This part carries a darkroom door's viewing window forward from the door's steel liner, its front 5.2 mm before the cabinet's face, open 190 mm wide from 152 to 355 mm above the bench. From that face, the bench and the centreline, a 180 x 82 mm pane is centred at 295 mm, with M3 screws 76 mm out at 261 and 82 at 322 mm, behind a skin opening 168 mm wide at 269 and 134 at 332 mm; a latch needs an 8 x 6 mm hole in 1.5 mm plate at 340 mm, and a flap's bracket, 92 mm wide, seats 47 mm out on M4 screws 33 mm to either side at 249.5 mm. Users look down to a gel's front edge 102 mm behind the face at 117 mm, 20 N may press the open flap 110 mm from the bracket's seat; 250 a year.

Pane, latch and flap all want one flat plate 47 mm out. A strip of 1.5 mm DC01, the thickness that the latch snaps into, is laser cut and bent four times: foot flange, slope, floor, top wall and top flange. Separate flat cheeks close the ends, and all is welded to the liner and powder coated black.

The lower side slopes for the sake of the view. The line from the window's lower edge to the gel's front edge passes the liner at about 227 mm. A level shelf at 230 mm would block it, if only by 3 mm; the slope meets the liner at 152 mm.

The flap's load gives 20 x 110 = 2,200 N mm. If only the bracket's width, less its two holes, carried it, the floor would see 2,200 / (83 x 1.5² / 6) = 71 MPa, about half of what DC01 takes.

The window opening repeats the skin's taper. Clinch nuts hold the pane's screws, since the skin covers the front.

CAD program (OpenSCAD, mm):

```openscad
// Window well. x counts from the centreline, y up from the bench, and z forward
// from the liner's front, which is 5.2 before the cabinet's face.

$fn = 96;

sheet = 1.2;
plate = 1.5;
clinch3 = 4.2;
clear4 = 4.5;
gap = 4;
well_half = 95;
well_foot = 152;
well_knee = 230;
well_top = 355;
well_depth = 47;
window = [[84, 269, 5], [67, 332, 5]];
pane_screws = [for (s = [-1, 1], p = [[76, 261], [82, 322]]) [s * p[0], p[1]]];
pivot_z = 245.5;
arm_x = 40;
arm_t = 3;
latch_z = 340;
latch_hole = [8, 6];
lug_in = 9;
pivot_screw = 4;
bracket_x = arm_x + arm_t / 2 + 0.5 - lug_in;
eps = 0.01;

function turned(radius, angle) = radius * [cos(angle), sin(angle)];

function heading(a, b) = atan2(b[1] - a[1], b[0] - a[0]);

// The arc that rounds corner c between its neighbours a and b.
function corner_arc(a, c, b) =
    let (
        h = heading(a, c),
        change = heading(c, b) - h,
        turn = atan2(sin(change), cos(change)),
        side = 90 * sign(turn),
        r = c[2],
        centre = [c[0], c[1]] + turned(r / cos(turn / 2), h + turn / 2 + side),
        steps = max(2, ceil(abs(turn) / 360 * $fn))
    )
    [for (i = [0 : steps]) centre + turned(r, h - side + turn * i / steps)];

// The outline of a polygon of [x, y, corner radius].
function rounded(corners) =
    let (n = len(corners))
    [for (i = [0 : n - 1])
        let (c = corners[i])
        each c[2] > 0
            ? corner_arc(corners[(i + n - 1) % n], c, corners[(i + 1) % n])
            : [[c[0], c[1]]]];

// The same from its right half.
function mirrored(corners) =
    rounded(concat(corners,
        [for (i = [len(corners) - 1 : -1 : 0])
            [-corners[i][0], corners[i][1], corners[i][2]]]));

// The section of bent sheet that lies left of a run of [x, y]; inside radius t.
function folded(t, points) =
    let (
        n = len(points),
        heads = [for (i = [0 : n - 2]) heading(points[i], points[i + 1])],
        before = [for (i = [0 : n - 1]) heads[max(i - 1, 0)]],
        turns = [for (i = [0 : n - 1]) heads[min(i, n - 2)] - before[i]],
        near = [for (i = [0 : n - 1])
            [points[i][0], points[i][1],
             turns[i] == 0 ? 0 : turns[i] > 0 ? 2 * t : t]],
        far = [for (i = [n - 1 : -1 : 0])
            let (p = points[i] + turned(t / cos(turns[i] / 2), before[i] + turns[i] / 2 + 90))
            [p[0], p[1],
             turns[i] == 0 ? 0 : turns[i] < 0 ? 2 * t : t]]
    )
    rounded(concat(near, far));

module holes(d, places) {
    for (p = places)
        translate(p)
            circle(d = d);
}

well_run = [
    [well_foot, 0],
    [well_knee, well_depth - gap - sheet - plate],
    [well_top, well_depth - gap - sheet - plate],
    [well_top, 0]
];

module well() {
    difference() {
        rotate([90, 0, 90])
            linear_extrude(height = 2 * well_half, center = true)
                polygon(folded(plate, concat([[well_foot - 12, 0]], well_run, [[well_top + 14, 0]])));

        translate([0, 0, well_run[1][1] - eps])
            linear_extrude(height = plate + 2 * eps) {
                polygon(mirrored(window));
                holes(clinch3, pane_screws);
                holes(clear4, [for (x = [-bracket_x, bracket_x]) [x, pivot_z + pivot_screw]]);
                translate([0, latch_z])
                    square(latch_hole, center = true);
            }
    }
}

well();
```
